A sliding jaw that carries one finger of a miniature gripper; two face each other, turned half round. Datum: gripper centre, jaws closed, at the housing's lower face; X opens this jaw, its twin is on +Y.
- Channel: x ±16, wall y −6.5, floor z 5.7, top z 18. Travel 4 mm.
- Crossed rollers 1.5 × 1.4 mm at y −6.4 and 0, z 9 and 14.2. Pins 1 × 4 mm at x −6.7 and 2.7 keep the lower middle row off the drive.
- Drive head 5 × 3 mm, z 9.9 to 12.6, sinks 4 mm to open; 160 N. Its 2 mm key passes x 0 at z 11.4, rises 45° toward +X and reaches y −3.6.
- Finger seat 5 × 12 mm, inner face x 7, tip z 28.2, 4 mm hole at z 23.2.
- End plates: M2.5 at y −3.2, z 11.6; lugs 2 mm wide, 0.5 deep.
- Finger load 64 N along X at z 50, or 3.0 Nm about Z.
- 6,000 a year.

The slide is 28 mm long, the channel's 32 less the stroke, so it never leaves the housing. At 6.2 mm thick it keeps 0.2 mm from wall and twin. I mill it from 16MnCr5, case-harden it, and grind the four raceways and the finger seat.

The upright is 12 mm wide but joins the slide over only 5.9 mm; the rest passes 0.5 mm above the twin. At that root 64 N × 32 mm gives about 85 MPa in bending, and 3.0 Nm gives about 92 MPa in shear.

A pocket takes the drive head and a deeper 45° slot takes its key. Both end inside the slide, so no wheel can run through them: they are milled to size while soft, and the drive is ground to suit. Between the slot's floor and the outer raceway's relief 1.4 mm remains.

CAD program (CadQuery, mm):

```python
"""Base jaw. The jaw on the -Y side, its tab toward +X. The other one is the same piece, turned half round Z."""

import math
import cadquery as cq

WIDTH = 32
HOUSING_H = 18
LEAD_IN = 0.3
STROKE = 4  # of the piston, and of each jaw
TAP_DRILL = {2.5: 2.05, 3: 2.5, 4: 3.3, 5: 4.2}
THREAD_LEAD = 0.3  # countersink, over the thread's diameter
DRILL_POINT = 140
CHANNEL_W = 13
CHANNEL_FLOOR = 5.7
GAP = 0.2  # between slide and wall, slide and slide, slide and floor
ROW_MID, ROW_SPAN = 11.6, 5.2
ROW_Z = (ROW_MID - ROW_SPAN / 2, ROW_MID + ROW_SPAN / 2)
OUTER_ROW_Y = (CHANNEL_W - GAP) / 2
ROLLER_D = 1.5
RACE = ROLLER_D  # across the flanks of two facing V grooves; the rollers' grade sets the preload
RACE_DEPTH = RACE / math.sqrt(2)  # from the middle of a row to the root of its groove
RELIEF_DEPTH = RACE_DEPTH + 0.1  # each root is relieved, for the grinding wheel and the rollers' corners
RELIEF_ANGLE = 60
RELIEF_R = RELIEF_DEPTH * math.tan(math.radians(RELIEF_ANGLE / 2))
MOUTH_R = 0.4  # at the root of a raceway's lead-in
SLIDE_L = WIDTH - STROKE
SLIDE_T = (CHANNEL_W - 3 * GAP) / 2
SLIDE_Y = (GAP + SLIDE_T) / 2
SLIDE_BOTTOM = CHANNEL_FLOOR + GAP
SLIDE_TAIL, SLIDE_NOSE = -WIDTH / 2, WIDTH / 2 - STROKE
SLIDE_BREAK = 0.2
TAB_T, TAB_W, TAB_TOP, TAB_CHAMFER = 5, 12, 28.2, 0.5
TAB_LIFT = 0.5  # under the half that reaches across the other slide
TAB_X, TAB_ROOT_R = SLIDE_NOSE - TAB_T / 2, 0.5
TAB_HOLE, TAB_HOLE_Z, TAB_SINK = 4, 23.2, 4.4
END_M, END_THREAD, END_DRILLED = 2.5, 4.8, 5.6  # depths
CENTRE_D, CENTRE_SPAN = 1.5, 8  # centre marks in the tail of the slide
WEDGE_ANGLE = 45
HOOK_Z, HOOK_W, HOOK_TIP = 11.4, 2, 3.6
HEAD_T = 3
HEAD_TOP = 12.6
HOOK_PLAY, HEAD_ROOM = 0.05, 0.2
HEAD_PLAY = 0.03  # a side: the head's ground faces bear the hooks' twist on the pockets' floors before the hooks can cock
STOP_D, STOP_L, STOP_X, STOP_TOP = 1, 4, 2.7, -GAP  # spring pins that keep the short rows out of the pocket
STOP_DRILLED = STOP_L + 0.2  # to a flat floor, with room for the longest pin: the two jaws' pins pass tip to tip in mid stroke
STOPS_X = (-STOP_X - STROKE, STOP_X)
POCKET_X = (STOPS_X[0] - (STOP_D + HEAD_ROOM) / 2, STOPS_X[1] + (STOP_D + HEAD_ROOM) / 2)
POCKET_TOP, POCKET_DEPTH, POCKET_R = HEAD_TOP + HEAD_ROOM, HEAD_T / 2 + HEAD_PLAY, 1.1
SLOT_DEPTH = HOOK_TIP + HEAD_ROOM
SLOT_RELIEF = 0.15  # at the slot's mouth, for the root of the ground hook
SLOT_BLUNT = 0.4  # land where the lower flank leaves the slide
SLOT_END_W, SLOT_END_X = 1.5, 1.9  # cross cut that ends the slot, and takes the hook's corners
SLOT_END_Z = POCKET_TOP - SLOT_END_W / 2
LUG_W = 2
LUG_H = 0.5
KEYWAY_W, KEYWAY_DEPTH = LUG_W + 0.15, LUG_H + 0.15
ON_BASE = (True, True, False)


def tapped(m, thread_depth, depth):
    """The room of a tapped hole that runs down from the origin, with its point, its thread and a 90 degree countersink."""
    r, drill_r, sink_r = m / 2, TAP_DRILL[m] / 2, (m + THREAD_LEAD) / 2
    point = drill_r * math.tan(math.radians(90 - DRILL_POINT / 2))
    profile = [
        (0, 0),
        (sink_r, 0),
        (r, r - sink_r),
        (r, -thread_depth),
        (drill_r, -thread_depth),
        (drill_r, -depth),
        (0, -depth - point),
    ]
    return cq.Workplane("XZ").polyline(profile).close().revolve(360, (0, 0, 0), (0, 1, 0))


def mouth(at, outward):
    """The plane of a hole that starts at this point of an end face."""
    return cq.Plane(origin=at, xDir=(0, 1, 0), normal=outward)


def on_flank(side, z, wider=0):
    """X and Z of the point at this height on the slot's upper (1) or lower (-1) flank."""
    angle = math.radians(WEDGE_ANGLE)
    return (z - HOOK_Z) / math.tan(angle) - side * ((HOOK_W + HOOK_PLAY) / 2 + wider) / math.sin(angle), z


SLOT_TIP_X = on_flank(-1, SLIDE_BOTTOM + SLOT_BLUNT)[0]

end_hole = tapped(END_M, END_THREAD, END_DRILLED).val()
lead_in = cq.Sketch().rect(RACE + 2 * LEAD_IN, RACE + 2 * LEAD_IN, angle=45).vertices().fillet(MOUTH_R)
rows = [(y, z) for y in (-OUTER_ROW_Y, 0) for z in ROW_Z]
relief = [(RELIEF_DEPTH, 0), (0, RELIEF_R), (-RELIEF_DEPTH, 0), (0, -RELIEF_R)]

# Slide
jaw = (
    cq.Workplane("XY")
    .box(SLIDE_L, SLIDE_T, HOUSING_H - SLIDE_BOTTOM, centered=ON_BASE)
    .translate(((SLIDE_TAIL + SLIDE_NOSE) / 2, -SLIDE_Y, SLIDE_BOTTOM))
    .faces("<X")
    .edges()
    .chamfer(SLIDE_BREAK)
)

# Tab, clear of the other slide, with a round root and a hole for the finger's screw
upright_breaks = (
    cq.Workplane("XY", origin=(TAB_X, 0, 0))
    .rarray(TAB_T, TAB_W, 2, 2)
    .polygon(4, 2 * TAB_CHAMFER)
    .extrude(TAB_TOP)
)
long_breaks = (
    cq.Workplane("XZ", origin=(TAB_X, 0, TAB_TOP))
    .rarray(TAB_T, 1, 2, 1)
    .polygon(4, 2 * TAB_CHAMFER)
    .extrude(TAB_W, both=True)
)
short_breaks = (
    cq.Workplane("YZ", origin=(0, 0, TAB_TOP))
    .rarray(TAB_W, 1, 2, 1)
    .polygon(4, 2 * TAB_CHAMFER)
    .extrude(SLIDE_NOSE)
)
clearance = (
    cq.Workplane("XY")
    .box(SLIDE_NOSE, TAB_W, TAB_T, centered=False)
    .edges("|X")
    .fillet(TAB_ROOT_R)
    .translate((0, -GAP / 2, HOUSING_H + TAB_LIFT - TAB_T))
)
tab = (
    cq.Workplane("XY")
    .box(TAB_T, TAB_W, TAB_TOP - HOUSING_H, centered=ON_BASE)
    .translate((TAB_X, 0, HOUSING_H))
    .cut(upright_breaks)
    .cut(long_breaks)
    .cut(short_breaks)
    .cut(clearance)
)
arc_mid = TAB_ROOT_R * (1 - math.sqrt(0.5))
root = (
    cq.Workplane("XZ", origin=(SLIDE_NOSE - TAB_T, -GAP / 2, HOUSING_H))
    .moveTo(-TAB_ROOT_R, 0)
    .lineTo(TAB_CHAMFER, 0)
    .lineTo(TAB_CHAMFER, TAB_ROOT_R)
    .lineTo(0, TAB_ROOT_R)
    .threePointArc((-arc_mid, arc_mid), (-TAB_ROOT_R, 0))
    .close()
    .extrude((TAB_W - GAP) / 2)
)
jaw = jaw.union(tab).union(root)
for x, outward in ((SLIDE_NOSE, (1, 0, 0)), (SLIDE_NOSE - TAB_T, (-1, 0, 0))):
    jaw = (
        jaw.copyWorkplane(cq.Workplane(mouth((x, 0, TAB_HOLE_Z), outward)))
        .pushPoints([(0, 0)])
        .cskHole(TAB_HOLE, TAB_SINK, 90)
    )

# All four raceways run through, and have a lead-in at the tail
for y, z in rows:
    race = cq.Workplane("YZ", origin=(0, y, z)).polygon(4, 2 * RACE_DEPTH).extrude(WIDTH, both=True)
    race_relief = cq.Workplane("YZ", origin=(0, y, z)).polyline(relief).close().extrude(WIDTH, both=True)
    race_mouth = cq.Workplane("YZ", origin=(SLIDE_TAIL, y, z)).placeSketch(lead_in).extrude(LEAD_IN, taper=45)
    jaw = jaw.cut(race).cut(race_relief).cut(race_mouth)

# Pocket for the rod's head, with a stop pin's hole at each side
pocket = (
    cq.Workplane("XZ", origin=(POCKET_X[0], 0, 0))
    .box(POCKET_X[1] - POCKET_X[0], POCKET_TOP, POCKET_DEPTH, centered=False)
    .edges("|Y")
    .fillet(POCKET_R)
)
stop_holes = (
    cq.Workplane("XZ", origin=(0, STOP_TOP, 0))
    .pushPoints([(x, ROW_Z[0]) for x in STOPS_X])
    .circle(STOP_D / 2)
    .extrude(STOP_DRILLED)
)
jaw = jaw.cut(pocket).cut(stop_holes)

# Slot for the hook and the relief at its mouth, each with a blunt tip
# No wheel can run out of slot or pocket: both are milled to size while soft, and the rod is ground to suit
for wider, depth in ((0, SLOT_DEPTH), (SLOT_RELIEF, POCKET_DEPTH + SLOT_RELIEF)):
    flanks = [
        on_flank(-1, 0, wider),
        on_flank(-1, SLOT_END_Z, wider),
        on_flank(1, HEAD_TOP, wider),
        on_flank(1, 0, wider),
    ]
    slot = (
        cq.Workplane("XZ")
        .polyline(flanks)
        .close()
        .extrude(depth)
        .moveTo(SLOT_TIP_X - HOOK_W / 4, SLIDE_BOTTOM)
        .rect(HOOK_W / 2, 2 * SLOT_BLUNT)
        .extrude(depth)
        .moveTo(SLOT_END_X / 2, SLOT_END_Z)
        .slot2D(SLOT_END_X + SLOT_END_W, SLOT_END_W)
        .extrude(depth)
    )
    jaw = jaw.cut(slot)

# Keyways for the roller holders
for x in (SLIDE_TAIL, SLIDE_NOSE):
    keyway = cq.Workplane("XY", origin=(x, -SLIDE_Y, ROW_MID)).box(2 * KEYWAY_DEPTH, CHANNEL_W, KEYWAY_W)
    jaw = jaw.cut(keyway)

# Threads for the roller holders, and centre marks
for x, outward in ((SLIDE_TAIL, (-1, 0, 0)), (SLIDE_NOSE, (1, 0, 0))):
    jaw = jaw.cut(end_hole.moved(cq.Location(mouth((x, -SLIDE_Y, ROW_MID), outward))))
for s in (-1, 1):
    centre = cq.Vector(SLIDE_TAIL, -SLIDE_Y, ROW_MID + s * CENTRE_SPAN / 2)
    jaw = jaw.cut(cq.Solid.makeCone(CENTRE_D / 2, 0, CENTRE_D / 2, centre, cq.Vector(1, 0, 0)))

result = jaw
```
